- Closes the middle of one end of a rolling robot's carriage and carries a camera in its box, about 0.1 kg together.
- Datum: the rolling axis, which is also the camera's axis. Angles count from x.
- It rests on three 6 mm rods lying in one plane, each square to its radius, 57 mm from the axis at 30, 150 and 270 degrees.
- The box has four M3 threads on a 54 x 44 rectangle, turned 56 degrees; it hangs behind the plate.
- The camera's round case, 44 mm, comes through.
- Toward 90, 210 and 330 degrees, bolt ends move in; stay within 48 mm of the axis there.
- Screw heads must not stand out.
- It must come off for repair without harming the rods.
- 12 a year, indoors.

Three rods and three bolt ends give the outline: a triangle with its corners on the rods, cut off at 67 mm, and a disc of 43 mm radius in the middle. Toward the bolts it ends at 43 mm.

The rods have no threads, and holes would weaken them. So each corner has a slot of 3 x 18 mm just inside its rod, and a cable tie goes through the slot and round rod and corner. To take the plate off, cut three ties.

Black acetal of 3 mm, laser-cut, is tough enough not to crack at the slots or under countersunk heads, as acrylic might. The camera hole is 45 mm, which leaves 0.5 mm round the case. The four 3.4 mm screw holes are countersunk to 6.8 after cutting and keep nearly 5 mm of material to the rim. The plate has no vents of its own, as the open gap of 0.5 mm round the case has 70 mm². Two holes of 2.5 mm beside the camera would add only 10, and at 26 mm from the axis, toward 135 and 160 degrees, they would vent nothing: the box's wall stands 24 to 26.5 mm from the axis on that side and would shut them.

The part in CadQuery (millimetres):

```python
"""Hub plate."""

import math
import cadquery as cq

TOP = 90
FRAME_ROD_D = 6
FRAME_ROD_R = 57
M3_CLEAR = 3.4
M3_SINK = 6.8
HUB_PLATE_T, HUB_PLATE_INRADIUS, HUB_PLATE_TIP, HUB_PLATE_FILLET, HUB_PLATE_R = 3, 40, 67, 3, 43
HUB_SLOT_L = 18
HUB_SLOT_W = 3
LENS_HOLE, BOX_SCREW_PITCH, BOX_TURN = 45, (54, 44), 56


def polar(r, angle):
    return r * math.cos(math.radians(angle)), r * math.sin(math.radians(angle))


def turned(x, y, angle):
    c, s = polar(1, angle)
    return x * c - y * s, x * s + y * c


def box_screws(turn):
    return [turned(x * BOX_SCREW_PITCH[0] / 2, y * BOX_SCREW_PITCH[1] / 2, turn) for x in (-1, 1) for y in (-1, 1)]


def triangle(inradius, angle):
    # the corners of a triangle lie at twice its inradius
    return cq.Workplane("XY").polygon(3, 4 * inradius).extrude(HUB_PLATE_T).rotate((0, 0, 0), (0, 0, 1), angle)


bore = LENS_HOLE
turn = BOX_TURN

plate = (
    triangle(HUB_PLATE_INRADIUS, TOP + 60)
    .intersect(triangle(HUB_PLATE_TIP, TOP))
    .edges("|Z")
    .fillet(HUB_PLATE_FILLET)
    .union(cq.Workplane("XY").circle(HUB_PLATE_R).extrude(HUB_PLATE_T))
)

slots = (
    cq.Workplane("XY")
    .polarArray(FRAME_ROD_R - FRAME_ROD_D / 2 - HUB_SLOT_W / 2, TOP + 60, 360, 3)
    .rect(HUB_SLOT_W, HUB_SLOT_L)
    .extrude(HUB_PLATE_T)
)

result = (
    plate.cut(cq.Workplane("XY").circle(bore / 2).extrude(HUB_PLATE_T))
    .cut(slots)
    .faces(">Z")
    .workplane(origin=(0, 0, HUB_PLATE_T))
    .pushPoints(box_screws(turn))
    .cskHole(M3_CLEAR, M3_SINK, 90)
)
```
